Design the upright that joins the foot of a small indoor plant stand to its top. Take the upright's lower end face as zero height.

**Below:** two flat arms, each 30 mm wide, cross at right angles on the axis with their upper faces flush at zero. A 10 mm dowel stands 24 mm proud of them on the axis.

**Above:** the underside of the top is at 150 mm. Another 10 mm dowel hangs 26 mm down from it, also on the axis. The top is an octagon with flats facing along the arms and at 45 degrees to them.

The worst load is 50 N downwards, 75 mm off the axis. The ends must keep the top level even if the glue on their faces fails, with no more than 150 N of pull on either dowel. A child lifts the empty stand by this piece, so there must be no sharp corners in the grip. We make 2,000 a year with stock tooling.

I start from planed pine, 40 x 40 mm, with the grain upright, and leave a square block 20 mm high at each end. The block's edge is 20 mm from the axis, so the dowel pull is 50 x (75 - 20) / 20 = 138 N. Set at 45 degrees to the arms, the lower square rests wholly on wood.

Between the blocks I turn a barrel 110 mm long, from 30.5 mm in diameter at the ends to 40 mm in the middle. That gives the hand no corners, and the blocks give the lathe jaws a grip. At the narrow end, with the dowel hole taken out, bending is 3,750 / 2,750 = 1.4 MPa, which is very little.

Both 10 mm holes are 28 mm deep before the drill point. That is 2 mm more than the longer dowel end needs, so the faces close first and the column fits either way up.

The model, in CadQuery:

```python
"""Column."""

import math
import cadquery as cq

COLUMN_W = 40  # planed square, and the barrel's diameter at its middle
COLUMN_L = 150
BLOCK_H = 20  # square left at each end
BARREL_END_D = 30.5
WOOD_DOWEL_D = 10  # diameter, and the drill's
WOOD_DOWEL_L = 40  # length
DOWEL_IN_TOP = 14  # to the floor of its hole
GLUE_ROOM = 2  # in the column, beyond the upper dowel's end
COLUMN_HOLE_DEPTH = WOOD_DOWEL_L - DOWEL_IN_TOP + GLUE_ROOM  # at both ends, so that it goes either way up
DRILL_ANGLE = 118
DRILL_POINT = WOOD_DOWEL_D / 2 / math.tan(math.radians(DRILL_ANGLE / 2))

low, high = (BARREL_END_D / 2, BLOCK_H), (BARREL_END_D / 2, COLUMN_L - BLOCK_H)
barrel = (
    cq.Workplane("XZ")
    .moveTo(*low)
    .threePointArc((COLUMN_W / 2, COLUMN_L / 2), high)
    .lineTo(0, COLUMN_L - BLOCK_H)
    .lineTo(0, BLOCK_H)
    .close()
    .revolve(360, (0, 0, 0), (0, 1, 0))
)

blocks = (
    cq.Workplane("XY")
    .pushPoints([(0, 0, 0), (0, 0, COLUMN_L - BLOCK_H)])
    .box(COLUMN_W, COLUMN_W, BLOCK_H, centered=(True, True, False))
)

# dowel hole in each end
dowel_hole = (
    cq.Workplane("XZ")
    .polyline([
        (0, 0),
        (WOOD_DOWEL_D / 2, 0),
        (WOOD_DOWEL_D / 2, COLUMN_HOLE_DEPTH),
        (0, COLUMN_HOLE_DEPTH + DRILL_POINT),
    ])
    .close()
    .revolve(360, (0, 0, 0), (0, 1, 0))
)

column = (
    barrel.union(blocks)
    .cut(dowel_hole)
    .cut(dowel_hole.mirror("XY", (0, 0, COLUMN_L / 2)))
)

result = column
```
